- Ties the two side members of a mobile lifting aid together and carries its floor plate, on which the mast stands. Two are used, at the front and 218 further back, and both should be the same piece.
- Side members: flat inner faces 293 to each side of the middle, 30 high, with their tops 138 above the floor. Their long edges are rounded to 4, which leaves 22 of the height flat.
- Floor plate: lies on top, also at 138.
- Worst load, on the rear one: 3.8 kN down when a whole user hangs from the arm, the arm's own weight included. It enters in two halves, straight under the mast's upright plates, 58 to each side of the middle. The front one is pulled upward at the same time.
- The front one also carries two foot-control hangers underneath, 151 to each side, with 250 N each, up to 160 in front of its middle.
- 40 a year, for dry indoor use.

Between the side members this is a plain beam. Taken as resting freely on them, it sees 1.9 kN × (293 − 58) mm = 447 Nm.

A square tube of 30 × 30 × 3 in S235 has a section modulus of about 2,480 mm³ with its rounded corners, so the stress is 180 MPa against 235. The welded ends will lower that. A flat bar of the same height could carry the bending, but a closed tube also resists the twist that the foot control puts on the front one.

At 30 high it matches the side members, and its top comes level with theirs, where the floor plate lies. The inner faces are flat and parallel, so two square saw cuts 586 apart finish the piece. The side members' rounded edges leave a groove up to 4 wide along the top and bottom of each joint, which the weld has to fill. It has no holes: plate and hangers are welded on, and front and rear are the same.

The model, in build123d:

```python
"""Cross tube, lying along y. The origin is in the middle of the tube, 123 above the floor."""

import math
from build123d import *

TUBE = 30
TUBE_WALL = 3
TRACK = 308


def outline(corners, inset=0):
    """A face from corners (x, y, radius), with every edge moved in by inset."""
    points = [Vector(c[0], c[1]) for c in corners]
    hand = math.copysign(1, sum(a.cross(b).Z for a, b in zip(points, points[1:] + points[:1])))
    runs = []
    for k, corner in enumerate(corners):
        come, go = (points[k] - points[k - 1]).normalized(), (points[(k + 1) % len(points)] - points[k]).normalized()
        turn = math.atan2(come.cross(go).Z, come.dot(go))
        left = Vector(-come.Y - go.Y, come.X + go.X).normalized()
        tip = points[k] + left * (hand * inset / math.cos(turn / 2))
        radius = corner[2] - inset * hand * math.copysign(1, turn) if len(corner) > 2 and corner[2] else 0
        back = radius * math.tan(abs(turn) / 2)
        runs.append((tip - come * back, tip + left * math.copysign(radius / math.cos(turn / 2) - radius, turn), tip + go * back) if radius > 0 else (tip,))
    edges = []
    for last, run in zip(runs[-1:] + runs, runs):
        if (run[0] - last[-1]).length > 1e-6:
            edges.append(Edge.make_line(last[-1], run[0]))
        if len(run) == 3:
            edges.append(Edge.make_three_point_arc(*run))
    face = Face(Wire(edges))
    return face if face.normal_at().Z > 0 else -face


def rectangle(x, y, radius=0):
    return [(x[0], y[0], radius), (x[1], y[0], radius), (x[1], y[1], radius), (x[0], y[1], radius)]


def box_section(plane, w, h, wall, radius):
    return plane * (outline(rectangle((-w / 2, w / 2), (-h / 2, h / 2), radius)) - outline(rectangle((-w / 2, w / 2), (-h / 2, h / 2), radius), wall))


with BuildPart() as tube:
    extrude(box_section(Plane.XZ, TUBE, TUBE, TUBE_WALL, 4), amount=TRACK - TUBE / 2, both=True)

result = tube.part
```
